A small gear drive needs its fastest intermediate shaft, which takes torque from one wheel and passes it to the next at 4.6:1.

Measure z from the gearbox floor; the ceiling is at 3.6 mm. Bronze bushes, bore 1 mm and 1.5 mm long, are sunk flush into both. A brass wheel with a 2.00 mm bore must sit at z 2.0 to 3.2 and turn with the shaft; it is fitted from above. The wheel you drive has 37 teeth, module 0.3, profile shift −0.4, at z 0.3 to 1.5, on a parallel axis 6.75 mm away.

The shaft turns at up to 7,400 rpm and carries 10.7 N mm at peak, which makes about 8.9 N at the teeth. It runs in grease. We build 1,280 a year.

With 37 teeth opposite and 4.6:1 wanted, the shaft carries eight teeth. So few would be undercut, so the profile is shifted by +0.4, and the tips are cut back to 3.15 mm so they don't run to a point.

A pinion this small has no room for a bore, so shaft and teeth are one piece of 42CrMo4, turned, hobbed, hardened and ground.

The teeth run from z 0.25 to 2.0, a little past the mating wheel at both ends. Their upper face is the stop for the brass wheel, which is pressed on a 2.02 mm seat. The shoulder above is only 1.5 mm across, so the wheel passes over it.

The tooth gaps run on through the seat. No hob could end them square there: their root is 1.89 mm across, less than the seat, so the hob is fed right over it and leaves eight flutes some 0.07 mm deep. The lands between them keep some 60% of the seat, and at a pressure of 100 MPa and a friction of 0.1 they hold about 45 N mm against the 10.7 needed.

The journals are 0.97 mm across. The lower one takes about 7 N, which bends it to some 65 MPa at its shoulder. Plain shoulders set 0.1 mm of play at each end. The shaft is 6.2 mm long.

CAD program (FreeCAD, mm):

```python
"""First arbor. The gearbox floor lies at z = 6.2 here."""

import math
import FreeCAD as App
import Part
from FreeCAD import Vector

SEAM = 6.2
STAGES = [(0.3, 8, 36), (0.3, 8, 37), (0.3, 8, 38), (0.4, 10, 37)]
WHEEL_Z = [(8.2, 9.4), (6.5, 7.7), (3.4, 6.1), (-1.4, 3.1)]
PINION_Z = [(7.9, 9.5), (6.45, 8.2), (3.35, 6.5), (-1.45, 3.4)]
SHIFT = 0.4
BACKLASH = 0.02
TOPPING = 0.15  # modules off the pinions' tips, which leaves lands of 0.4 module
WHEEL_BORES, PRESS = [2, 2, 3, 6.8], 0.02
WHEEL_RECESS = {2: (8, 1), 3: (11, 2)}  # diameter and depth, in the two wide wheels
END_PLAY = 0.1
PIVOT_PLAY = 0.03
BUSHES = {"Small bush": (1, 2, 1.5, 1.5), "Medium bush": (1.5, 2.5, 2, 2), "Large bush": (2, 3, 3, 2.8)}
PIVOTS = {1: ("Small bush", "Small bush"), 2: ("Small bush", "Small bush"), 3: ("Large bush", "Medium bush")}  # lower and upper
DECK_Z = {1: SEAM, 2: 3.1, 3: -1.7}  # the floor under each arbor
LOW_CEILING, CEILING = 8, 9.8
CEILING_Z = {1: CEILING, 2: CEILING, 3: LOW_CEILING}
Z = Vector(0, 0, 1)


def polar(r, angle):
    return Vector(r * math.cos(math.radians(angle)), r * math.sin(math.radians(angle)), 0)


def tip_radius(module, teeth, shift):
    return module * (teeth / 2 + 1 + shift)


PINION_R = [tip_radius(module, pinion, SHIFT - TOPPING) for module, pinion, _ in STAGES]
SEAT_TOPS = [top - WHEEL_RECESS.get(k, (0, 0))[1] for k, (_, top) in enumerate(WHEEL_Z)]


def turned(*profile):
    """Revolves a half section of (radius, height) about z."""
    points = [Vector(r, 0, z) for r, z in profile]
    return Part.Face(Part.makePolygon(points + points[:1])).revolve(Vector(0, 0, 0), Z, 360)


def gear(module, teeth, shift, topping=0):
    """Involute teeth of 20 degrees, the first on +x."""
    pitch, pressure = module * teeth / 2, math.radians(20)
    base, root, tip = pitch * math.cos(pressure), pitch + module * (shift - 1.25), tip_radius(module, teeth, shift - topping)
    half = (module * (math.pi / 2 + 2 * shift * math.tan(pressure)) - BACKLASH) / (2 * pitch) + math.tan(pressure) - pressure

    def flank(r, k, side):
        roll = math.acos(min(base / r, 1))
        return polar(r, 360 * k / teeth + side * math.degrees(half - math.tan(roll) + roll))

    radii = (root, (root + tip) / 2 + module / 5, tip)
    edges = []
    for k in range(teeth):
        edges += [
            Part.Arc(*[flank(r, k, -1) for r in radii]).toShape(),
            Part.LineSegment(flank(tip, k, -1), flank(tip, k, 1)).toShape(),
            Part.Arc(*[flank(r, k, 1) for r in radii[::-1]]).toShape(),
            Part.LineSegment(flank(root, k, 1), flank(root, (k + 1) % teeth, -1)).toShape(),
        ]
    return Part.Face(Part.Wire(edges))


def arbor_profile(k):
    """Lower journal and its shoulder, pinion blank, the seat that the wheel before is pressed on, upper shoulder and journal."""
    (bore0, _, length0, shoulder0), (bore1, _, length1, shoulder1) = (BUSHES[bush] for bush in PIVOTS[k])
    r0, r1, seat, (z0, z1), edge = (bore0 - PIVOT_PLAY) / 2, (bore1 - PIVOT_PLAY) / 2, (WHEEL_BORES[k - 1] + PRESS) / 2, PINION_Z[k], 0.15
    foot, top = DECK_Z[k] + END_PLAY, CEILING_Z[k] - END_PLAY
    low, high = foot - length0 + END_PLAY, top + length1 - END_PLAY
    blank = PINION_R[k] + 0.1  # the hob tops the teeth
    return [(0, low), (r0 - edge, low), (r0, low + edge), (r0, foot), (shoulder0 / 2, foot), (shoulder0 / 2, z0), (blank, z0), (blank, z1), (seat, z1),
            (seat, SEAT_TOPS[k - 1]), (shoulder1 / 2, SEAT_TOPS[k - 1] + edge), (shoulder1 / 2, top), (r1, top), (r1, high - edge), (r1 - edge, high), (0, high)]


k = 1

module, teeth, _ = STAGES[k]
# Half a pitch round, the seam of the turned faces lies in a tooth space
arbor = turned(*arbor_profile(k)).rotated(Vector(0, 0, 0), Z, 180 / teeth)

# The hob runs out over the wheel's seat, and leaves shallow flutes in it
z0, height = PINION_Z[k][0], CEILING_Z[k] - PINION_Z[k][0]
teeth_prism = gear(module, teeth, SHIFT, TOPPING).extrude(Z * height).translated(Z * z0)
hobbed = Part.makeCylinder(2 * PINION_R[k], height, Vector(0, 0, z0)).cut(teeth_prism)

result = arbor.cut(hobbed)
Part.show(result)
```
